- Seals one upright edge of an enclosure's door against drips and wires of 1 mm, IP42, indoors at -5 to 40 °C.
- Datum: the door's inside face, on the line where the body's lip meets it. The lip is 1.6 thick, and its tip stops 3.4 from the door.
- The door is flat for 9 outside that line, then bends. On the inner side a lock nut comes within 19.
- Seals along the door's top and bottom have their facing edges 345.6 apart; this one has to close the space between them.
- Two quarter-turn locks, worked by hand with a key, draw the door in by 2.5 at most.
- At the hinge end the lip also drags across the seal as the door turns.
- Needed: 2,000 a year, two per door.

The lip stops 3.4 from the door, so a strip 5 thick is squeezed 1.6, about a third. That is within the 2.5 that the locks can draw. A strip 6 thick would need 2.6, more than they can draw.

I use soft EPDM foam, because the locks are turned by hand and a firm rubber would take far more force at the same squeeze. It comes as self-adhesive strip and is only cut to length, so it needs no tool.

The strip is 16 wide and centred on the lip. That leaves over 7 of foam on each side of a 1.6 edge, for a door that hangs a little off, and 1 to the door's bend. The full width is stuck down, which helps it to resist the drag at the hinges.

At 345.6 long it butts between the top and bottom strips. The top one covers its end, so drips running down meet no open joint.

The part in build123d (millimetres):

```python
"""Door end gasket."""

from build123d import *

SHEET = 1.6
HEIGHT = 400
RIM = 20
OPENING_Z = HEIGHT / 2 - RIM
GASKET_WIDTH = 16
GASKET_THICK = 5  # soft semi-closed EPDM foam, 6 kPa at a third; the lip presses 1.6 into it with 0.03 N a mm
GASKET_Z = OPENING_Z + SHEET / 2
length = 2 * GASKET_Z - GASKET_WIDTH

with BuildPart() as strip:
    with BuildSketch(Plane.YZ):
        Rectangle(GASKET_WIDTH, GASKET_THICK, align=(Align.CENTER, Align.MIN))
    extrude(amount=length / 2, both=True)

result = strip.part
```
